A 16 litre tank for crop chemicals has two filler caps and one screwed outlet, and all three openings need the same seal. Each neck ends in a flat ring, 56.2 mm inside and 61.6 mm outside. The plug that screws into it has an M56 x 3 thread and, under its 67 mm head, a plain groove of 52 mm diameter and 4.5 mm length. The seal must stay on the plug when it is unscrewed. It holds back no more than 0.05 bar, but solvents wet it all season, and users tighten it by hand without a stop. 6,000 a year.

Low pressure and hand tightening call for a soft flat ring. I choose closed-cell foam of fluorocarbon rubber, because the liquid can't soak into it and the rubber stands up to solvents.

The ring is 3 mm thick and works at 2.1 mm. With a 3 mm pitch, that squeeze takes about a third of a turn after first contact, which a hand feels clearly.

The bore is 51.6 mm, slightly under the groove. To fit it, one stretches it by about 9% over the 56 mm thread; it then closes in the groove and comes away with the plug. The outside is 64 mm, so it covers the whole neck and stays under the head.

Being flat, it is cut from sheet with a simple die.

The model, in CadQuery:

```python
"""Cap seal."""

import cadquery as cq

SEAL_D = 64
SEAL_BORE = 51.6
SEAL_T = 3

result = cq.Workplane("XY").circle(SEAL_D / 2).circle(SEAL_BORE / 2).extrude(SEAL_T)
```
